An operator starts and stops a small milling machine from this plate, which sits in its sloping console. Buttons are fitted on the bench, before the plate goes in.

Datum: the plate's middle, on its outer face; y down the slope; mm.

- Recess in the console: 42.6 x 143.6, 3 deep, corner radius 5.5. The plate must lie flush.
- Window behind the recess: 34 x 122. Nuts and button bodies must pass through it.
- M3 threads in the console at x ±13, y ±66.
- Start button: 19 thread, 22 bezel, nut 22 across flats.
- Emergency stop: 22 thread, knob 38 across, nut 25 across flats. Its key needs a notch 3.2 wide that reaches 13 from the centre, so that it cannot turn.
- A gloved hand must hit the stop without touching start. It may push with 100 N.
- 300 a year.

The recess sets the thickness: 3 mm sheet lies flush. DC01 steel, laser-cut and powder coated, gives every hole and the key's notch in one cut, with no bend.

The outline is 42 x 143 mm, which leaves 0.3 mm all round. It overlaps the window by 4 mm at each side, so a push of 100 N goes into the console's ledge, and the four M3 screws only hold the plate down.

The stop sits 15.5 mm below the middle and the start button 46.5 mm above it. From the knob's rim to the start bezel that leaves 62 - 19 - 11 = 32 mm. The start nut's corner reaches 59.2 mm from the middle, just inside the window's 61 mm. The holes are 0.3 mm over the threads. The notch points down the slope.

The model, in FreeCAD:

```python
"""Stop plate."""

import FreeCAD as App
import Part
from FreeCAD import Vector

CLEARANCE = {3: 3.4}


def pair(half, middle=0):
    return (middle - half, middle + half)


CONTROL_T = 3
CONTROL_PLATE = (42, 143)
PUSH_D = 19
STOP_D = 22
BUTTON_Y = 46.5
STOP_KEY = (3.2, 13)  # IEC 60947-5-1: the width of the notch, and its reach from the middle
START, STOP = (Vector(0, y, -CONTROL_T) for y in (-BUTTON_Y, 15.5))
CONTROL_SCREWS = [Vector(x, y, -CONTROL_T) for x in pair(13) for y in pair(CONTROL_PLATE[1] / 2 - 5.5)]


def control_plate(buttons):
    """A flat plate, on which the buttons' nuts are tightened before it goes into the console."""
    width, height = CONTROL_PLATE
    plate = Part.makeBox(width, height, CONTROL_T, Vector(-width / 2, -height / 2, -CONTROL_T))
    corners = [e for e in plate.Edges if abs(e.Length - CONTROL_T) < 1e-6]
    plate = plate.makeFillet(5.5, corners)
    holes = [Part.makeCylinder((PUSH_D + 0.3) / 2, CONTROL_T, place) for place in buttons]
    holes += [Part.makeCylinder(CLEARANCE[3] / 2, CONTROL_T, place) for place in CONTROL_SCREWS]
    return plate.cut(holes)


plate = control_plate([START])
hole = Part.makeCylinder((STOP_D + 0.3) / 2, CONTROL_T, STOP)
key = Part.makeBox(STOP_KEY[0], STOP_KEY[1], CONTROL_T, STOP - Vector(STOP_KEY[0] / 2, 0, 0))
plate = plate.cut(hole).cut(key).removeSplitter()

result = plate
Part.show(result)
```
